Between a small robot's circuit board and the plastic battery box under it, something must cushion the clipped component leads, which stick out 0.7 mm below the board. Taking the middle hole of the board's front row as datum, the board is 46 mm wide and runs from 1.9 mm ahead to 52.7 mm behind; its leads stand up to 20.3 mm to each side and from 0 to 50.8 mm back, the box top is 48 mm wide, of which the middle 45 mm is flat between edges rounded to 1.5 mm, and a switch slot in it begins 54.7 mm back. Four cable ties, 2.5 × 0.9 mm, pass through at 20.32 mm to each side, 15.24 and 30.48 mm back, and pull the stack together; the robot stays indoors, and 20 pads a year are enough.

The lead ends are sharp and uneven, so the pad has to let them sink in while the ties pull the board down. Self-adhesive loop fabric does that and stays put during assembly. At 2 mm thick it leaves 1.3 mm under a lead that sticks out 0.7 mm.

It is cut by laser, which needs no die and makes the outline and the holes in one pass. The outline is 47 × 52.5 mm with 1 mm corners. It ends 1.8 mm before the switch slot and starts 0.45 mm behind the first row of holes. The leads of that row hang free in the 2 mm gap, clear of the box. At each side the pad's last 1 mm reaches over the box's rounded edge, where no lead stands.

Four 2.8 mm holes let the ties through, since a tie measures 2.66 mm across its corners.

The model, in CadQuery:

```python
"""Pad."""

import cadquery as cq

SIDES = (1, -1)  # left, right
GRID = 2.54
TIE_HOLE = 2.8
TIE_COLUMN = 8
TIE_ROWS = (6, 12)
PAD_W = 47
PAD_L = 52.5
PAD_T = 2
PAD_Y = 26.7
PLATE_CORNER = 1
TIE_SPOTS = [(side * TIE_COLUMN * GRID, row * GRID) for side in SIDES for row in TIE_ROWS]

pad = (
    cq.Workplane("XY")
    .center(0, PAD_Y)
    .rect(PAD_W, PAD_L)
    .extrude(PAD_T)
    .edges("|Z")
    .fillet(PLATE_CORNER)
)

tie_holes = cq.Workplane("XY").pushPoints(TIE_SPOTS).circle(TIE_HOLE / 2).extrude(PAD_T)

result = pad.cut(tie_holes)
```
